A motor's plain Ø24 h6 shaft drives this part, which drives three planets of 36 teeth (module 1, 20 degrees, 29 mm wide) on a 30 mm orbit at a sun-to-ring ratio of 24 to 96. Take its front end as datum: the planets span 0.5 to 29.5 mm, a bearing of bore 40 and width 9 starts at 59.9 mm and locates it lengthwise, a lip seal runs on Ø35 at 77 mm, and a clamping collar of bore 30 covers 83.4 to 101.4 mm. The collar's M4 stop screw points inward at 92.4 mm and ends 13 mm from the axis. The motor shaft may reach down to 52.4 mm, and a turning Ø32 bore surrounds the part up to 56 mm. It passes 69 N·m at 4,000 rpm; make 2,000 a year.

Gear and motor hub are one piece, so no coupling adds play. Flank pressure near 1,000 MPa calls for case-hardened 16MnCr5. It is turned from bar, hobbed and slit.

The 24 teeth are 30 mm wide, half a millimetre over the planets at each end. Behind them the shank drops to Ø21, just under the tooth roots, so the hob runs out freely; 69 N·m gives 38 MPa there. The tip has no journal: three planets centre it and share the load.

A Ø46 flange and a circlip groove hold the bearing. The hub is Ø30 with a 3 mm wall, slit four ways over 20.5 mm so that it closes on the motor shaft. Hardening stops at the seal track, because the slit fingers must stay tough. A Ø4.5 hole takes the stop screw's tip with play.

Seats and bore are ground with the part held by its teeth.

The model, in CadQuery:

```python
"""Sun shaft. Sun gear and slit motor hub in one; z = 0 is the gear's end."""

from math import acos, cos, degrees, hypot, pi, radians, sin, tan
import cadquery as cq

MOUNT_FACE = 65
MOTOR_FACE = 212.5
CLAMP_AT = 185.5
MOTOR_SHAFT, MOTOR_SHAFT_L = 24, 67  # H7
LEAD = 0.5
ENTRY = 1
ROOT_R = 0.4
PLAY = 0.04  # off the male side of a slip fit
TIGHT = 0.012
BALL_EDGE = 0.3  # root radius of the input bearing's seat
CLEARANCE = {4: 4.5, 5: 5.5, 6: 6.6, 8: 9}
DRILL_POINT = 140
MODULE, PRESSURE_ANGLE = 1, 20
SUN_TEETH = 24
THINNING = 0.015
SUN_D = MODULE * (SUN_TEETH + 2)
PLANET_W, SUN_W, PLANET_PLAY = 29, 30, 0.3  # face widths, and end play
FRONT_BEARING = (70, 100, 20)
REAR_BEARING = (40, 68, 19)
INPUT_BEARING = (40, 68, 9)
THRUST_WASHER = (16, 29, 1)  # AS 1629
RECESS_L = 0.5
INPUT_SEAL = (35, 72, 7)  # DIN 3760
SHAFT_CLIP = (37.5, 1.85, 1.75, 4.4, 6)  # DIN 471 40
JOURNAL_START = MOUNT_FACE
CAGE_START = JOURNAL_START + FRONT_BEARING[2]
FRONT_WALL = 8
WINDOW_START = CAGE_START + FRONT_WALL
WINDOW_L = PLANET_W + 2 * (THRUST_WASHER[2] - RECESS_L) + PLANET_PLAY
PLANET_START = WINDOW_START + (WINDOW_L - PLANET_W) / 2
REAR_SEAT = 130  # where the rear bearing of the planet carrier starts
CARRIER_END = REAR_SEAT + REAR_BEARING[2]
COVER_SHOULDER_L = 4
INPUT_SEAT = CARRIER_END + COVER_SHOULDER_L
INPUT_SEAT_END = INPUT_SEAT + INPUT_BEARING[2]
SUN_START = PLANET_START - (SUN_W - PLANET_W) / 2
SHANK_D, SHANK_R, SHANK_END = 21, 1, 137  # under the teeth's roots, for the hob to run out
BARREL_D, BARREL_START = 30, 141  # round the end of the motor's bore, inside the carrier's rear journal
SUN_FLANGE_D, SUN_FLANGE_L, CLIP_LAND = 46, 2, 5
HUB_D, HUB_END, HUB_SLIT_W, HUB_SLIT_END = 30, 195.5, 1.5, 175
BORE_DRILL, BORE_RELIEF_D, BORE_RELIEF_W = 23, 25, 3  # the bore's end: the drill's point, and a run-out of the grinding wheel
SUN_JOURNAL = INPUT_BEARING[0] + TIGHT
COLLAR_W = 18
COLLAR_START = CLAMP_AT - COLLAR_W / 2
STOP_SCREW = (4, 14)  # its tip stands free in a hole of the hub: the slack collar stays on, with its slit over one of the hub's
LEAD_IN = ("C", LEAD)
LONG_LEAD_IN = ("C", ENTRY)
ROOT = ("R", ROOT_R)


def groove(d, floor_d, start, width):
    return [(d, start), (floor_d, start), (floor_d, start + width), (d, start + width)]


def drill_point(d):
    return d / 2 / tan(radians(DRILL_POINT / 2))


def drill_end(d, station):
    return [(0, station - drill_point(d)), (d, station)]


SUN_OUTSIDE = [
    (SUN_D, SUN_START, LEAD_IN), (SUN_D, SUN_START + SUN_W), (SHANK_D, SUN_START + SUN_W, ("R", SHANK_R)), (SHANK_D, SHANK_END, ("R", SHANK_R)),
    (BARREL_D, BARREL_START), (BARREL_D, INPUT_SEAT - SUN_FLANGE_L, ("R", SHANK_R)), (SUN_FLANGE_D, INPUT_SEAT - SUN_FLANGE_L),
    (SUN_FLANGE_D, INPUT_SEAT), (SUN_JOURNAL, INPUT_SEAT, ("R", BALL_EDGE)),
    *groove(SUN_JOURNAL, SHAFT_CLIP[0], INPUT_SEAT_END, SHAFT_CLIP[1]), (SUN_JOURNAL, INPUT_SEAT_END + CLIP_LAND, LEAD_IN),
    (INPUT_SEAL[0], INPUT_SEAT_END + CLIP_LAND, ROOT), (INPUT_SEAL[0], COLLAR_START, LONG_LEAD_IN), (HUB_D - PLAY, COLLAR_START, ROOT),
    (HUB_D - PLAY, HUB_END, LEAD_IN)]
BORE_FLOOR = MOTOR_FACE - MOTOR_SHAFT_L
SUN_INSIDE = [*drill_end(BORE_DRILL, BORE_FLOOR), *groove(MOTOR_SHAFT, BORE_RELIEF_D, BORE_FLOOR, BORE_RELIEF_W)[1:], (MOTOR_SHAFT, HUB_END, LEAD_IN)]


def polar(radius, angle):
    return radius * cos(radians(angle)), radius * sin(radians(angle))


def half_section(outside, inside, origin):
    """The sketch to revolve about Z, with the station `origin` at z = 0."""
    rows = outside + inside[::-1] + [(0, outside[0][1])]
    points = [(d / 2, z - origin) for d, z, *_ in rows]
    section = cq.Sketch().polygon(points + points[:1])
    for d, z, (kind, size) in (row for row in rows if len(row) == 3):
        corner = section.reset().vertices(cq.selectors.NearestToPointSelector((d / 2, z - origin, 0)))
        section = corner.chamfer(size) if kind == "C" else corner.fillet(size)
    return section.reset()


def half_tooth(teeth, radius, thinning):
    """Half the angle that an involute tooth spans at this radius."""
    pitch_r, alpha = MODULE * teeth / 2, radians(PRESSURE_ANGLE)
    local = acos(pitch_r * cos(alpha) / radius)
    return degrees((pi * MODULE / 2 - thinning) / (2 * pitch_r) + (tan(alpha) - alpha) - (tan(local) - local))


def tooth_gap(teeth):
    """One gap of a hobbed wheel that has a tooth on +X."""
    pitch_r, alpha, middle = MODULE * teeth / 2, radians(PRESSURE_ANGLE), 180 / teeth
    form_r = hypot(pitch_r * cos(alpha), pitch_r * sin(alpha) - MODULE / sin(alpha))
    radii = [form_r + (pitch_r + 1.2 * MODULE - form_r) * k / 5 for k in range(6)]
    near = [polar(r, half_tooth(teeth, r, THINNING)) for r in radii]
    far = [polar(r, 2 * middle - half_tooth(teeth, r, THINNING)) for r in radii]
    return (
        cq.Workplane("XY")
        .spline(near)
        .lineTo(*far[-1])
        .spline(far[-2::-1], includeCurrent=True)
        .threePointArc(polar(pitch_r - 1.25 * MODULE, middle), near[0])
        .close()
    )


gap = tooth_gap(SUN_TEETH).extrude(SUN_W + SHANK_R).val()
gaps = cq.Workplane("XY").polarArray(0, 0, 360, SUN_TEETH).eachpoint(lambda location: gap.moved(location))

stop_hole = (
    cq.Workplane("YZ")
    .center(0, CLAMP_AT - SUN_START)
    .circle(CLEARANCE[STOP_SCREW[0]] / 2)
    .extrude(-HUB_D)
)

slit = (
    cq.Workplane("XY", origin=(0, 0, HUB_SLIT_END - SUN_START))
    .rect(SUN_FLANGE_D, HUB_SLIT_W)
    .extrude(HUB_END - HUB_SLIT_END)
)

sun = (
    cq.Workplane("XZ")
    .placeSketch(half_section(SUN_OUTSIDE, SUN_INSIDE, SUN_START))
    .revolve(360, (0, 0, 0), (0, 1, 0))
    .cut(gaps)
    .cut(stop_hole)
    .cut(slit)
    .cut(slit.rotate((0, 0, 0), (0, 0, 1), 90))
)

result = sun
```
